Keep rain out from under the lid of a camera housing. The housing's rim is flat. Its outline, in millimetres from the robot's middle and the tilt axis, runs through (108, -110), (184, -110), (184, 100), (112, 100), (80, 36) and (80, -36), with 3 mm corners.

The rim is 4 mm wide. It widens to round pads, 12 mm across, at six screws: (177, -103), (114, -103), (177, 93), (116, 93), (87, -24) and (87, 24). On each pad a metal stop, 7 mm across and 2 mm high, carries the 3 mm aluminium lid. So the gap to be sealed is 2 mm.

There is a left and a right housing, mirror images of each other. Expect splashing water, sun on the lid, -10 to 40 °C, and a lid that is opened for service. 200 a year.

The stops fix the gap, so the seal only has to be thicker than that and soft. Closed-cell foam, 3 mm as cut, is squeezed by a third to 2 mm. It takes up no water between the cells and springs back when the lid comes off.

It follows the rim exactly: 4 mm wide, wider at the six screws, and open in the middle. A wider band would hang into the housing without being squeezed.

The holes are 7.4 mm, 0.2 clear of the stops all round, so no foam gets on top of a stop. The narrowest foam is then 2.3 mm, on the inner side of a hole; outside the holes at least 3 mm remain.

The area is about 2,500 mm². At roughly 30 kPa the lid is pushed up with 75 N, little for six screws.

Laser cutting needs no die. Turned over, the same piece fits the other housing.

The model, in CadQuery:

```python
"""Pod gasket."""

import cadquery as cq

GASKET_T = 3
STOP_D = 7
BOSS_D = 12
POD_IN = 80
POD_OUT = 184
POD_FRONT = -110
POD_REAR = 100
POD_WALL = 4
POD = [(108, POD_FRONT), (POD_OUT, POD_FRONT), (POD_OUT, POD_REAR), (112, POD_REAR), (POD_IN, 36), (POD_IN, -36)]
LID_SCREWS, BAR_SCREWS = [(177, -103), (114, -103), (177, 93), (116, 93)], [(87, -24), (87, 24)]


def boss_plan(points, d=BOSS_D):
    return cq.Workplane("XY").pushPoints(points).circle(d / 2)


def with_bosses(room, points):
    """A casting's room, less the screw bosses that are blended into its walls."""
    return room.cut(boss_plan(points).extrude(GASKET_T)).edges("|Z").fillet(1.5)


pod = cq.Workplane("XY").polyline(POD).close().extrude(GASKET_T).edges("|Z").fillet(3)

pod_room = with_bosses(
    cq.Workplane("XY").polyline(POD).close().offset2D(-POD_WALL, "intersection").extrude(GASKET_T),
    LID_SCREWS + BAR_SCREWS,
)

gasket = (
    pod.cut(pod_room)
    .faces(">Z")
    .workplane(origin=(0, 0, 0))
    .pushPoints(LID_SCREWS + BAR_SCREWS)
    .hole(STOP_D + 0.4)
)

result = gasket
```
